- Crossbar of an easel's height-adjustable support: a canvas stands on it, or on a board fixed low in its front.
- Datum: the clamping bolt's axis, at the bar's back.
- Legs: the back bears on two legs; at the lowest setting their outer faces are 247 mm each side.
- Clamping: an M5 carriage bolt, head 13 mm across and 3 high, from the front. A canvas on the board stands against this front, so nothing may stand out of it.
- Guide block behind: 100 mm wide, with 3 mm wood screws 38 mm each side, on the bolt's line, which enter the bar by 10 mm.
- Board: 3 mm thick and 62 wide, underside about 32 mm below the datum; it must project 51 mm.
- Loads: 100 N down at either end, or on the board's front edge.
- Indoors; 20,000 a year.

A length of 500 mm just covers both legs at the lowest setting. The section is 16 × 48 mm pine. With 100 N at an end, 200 mm beyond the guide block, it sees about 4 MPa.

The board sits in a groove 11 mm deep and 3.3 mm high, 0.3 mm more than its thickness. Only 5 mm of wood is left behind the groove, and the board's load tries to split the lip away there. Six 3 × 25 mm screws, 75 mm apart, therefore go up through lip and board and 17 mm into the bar.

A pocket 14 mm wide and 3.5 mm deep sinks the bolt's head below the front. The bolt's hole is a plain 5.5 mm, and the nut draws the square neck into it.

The bar is sawn, grooved and counterbored from the front, then drilled in a jig. Near the ends the lip is cut back by 6 mm.

CAD program (CadQuery, mm):

```python
"""Tray bar. About its bolt, with its back on x = 0."""

import cadquery as cq

TRAY_L, TRAY_T, TRAY_H, TRAY_R, TRAY_ABOVE = 500, 16, 48, 1, 11
LIP_H, LIP_BACK = 5, 6  # lip under the shelf, cut back at the ends
LIP_END, LIP_R = 50, 7  # between the ends it has the bar's full depth
GROOVE_DEPTH = 11
SHELF_T = 3
SHELF_FIT = 0.3
SHELF_SCREWS, SHELF_PITCH, SHELF_SCREW_X = 6, 75, 11  # from below, through lip and shelf into the bar
SADDLE_T = 15
SADDLE_SCREW_Y = 38
SCREW_D, SCREW_L, SCREW_PILOT, SCREW_HOLE = 3, 25, 2, 3.3  # countersunk wood screws for shelf and saddle
POCKET_D, POCKET_DEPTH = 14, 3.5  # sinks the bolt's head in the bar's front
M5_HOLE = 5.5
SADDLE_YS = (-SADDLE_SCREW_Y, SADDLE_SCREW_Y)
SHELF_YS = [(i - (SHELF_SCREWS - 1) / 2) * SHELF_PITCH for i in range(SHELF_SCREWS)]
GROOVE_Z = TRAY_ABOVE - TRAY_H + LIP_H
GROOVE_TOP = GROOVE_Z + SHELF_T + SHELF_FIT


def drill(plane, origin, d, depth, point=0.3):
    """A blind hole with the drill's point, from the origin along the plane's x."""
    return (
        cq.Workplane(plane, origin=origin)
        .polyline([(0, 0), (depth + point * d, 0), (depth, d / 2), (0, d / 2)])
        .close()
        .revolve(360, (0, 0, 0), (1, 0, 0))
    )


bar = (
    cq.Workplane("XY", origin=(0, 0, TRAY_ABOVE - TRAY_H))
    .box(TRAY_T, TRAY_L, TRAY_H, centered=(False, True, False))
    .edges("|Y")
    .fillet(TRAY_R)
)
groove = cq.Workplane("XY", origin=(TRAY_T - GROOVE_DEPTH, 0, GROOVE_Z)).box(
    GROOVE_DEPTH, TRAY_L, SHELF_T + SHELF_FIT, centered=(False, True, False)
)
lip_ends = (
    cq.Workplane("YZ", origin=(TRAY_T, 0, 0))
    .pushPoints([(y, GROOVE_TOP - LIP_R) for y in (-TRAY_L / 2, TRAY_L / 2)])
    .slot2D(2 * LIP_END, 2 * LIP_R)
    .extrude(-LIP_BACK)
)
bar = bar.cut(groove).cut(lip_ends)

bar = (
    bar.copyWorkplane(cq.Workplane("YZ", origin=(TRAY_T, 0, 0)))
    .pushPoints([(0, 0)])
    .cboreHole(M5_HOLE, POCKET_D, POCKET_DEPTH)
)

for y in SHELF_YS:
    bar = bar.cut(drill("ZX", (SHELF_SCREW_X, y, GROOVE_TOP), SCREW_PILOT, SCREW_L - LIP_H - SHELF_T + 1))
for y in SADDLE_YS:
    bar = bar.cut(drill("XY", (0, y, 0), SCREW_PILOT, SCREW_L - SADDLE_T + 1))

bar = (
    bar.copyWorkplane(cq.Workplane("YX", origin=(0, 0, TRAY_ABOVE - TRAY_H)))
    .pushPoints([(y, SHELF_SCREW_X) for y in SHELF_YS])
    .cskHole(SCREW_HOLE, 2 * SCREW_D, 90, depth=LIP_H + 1)
)

result = bar
```
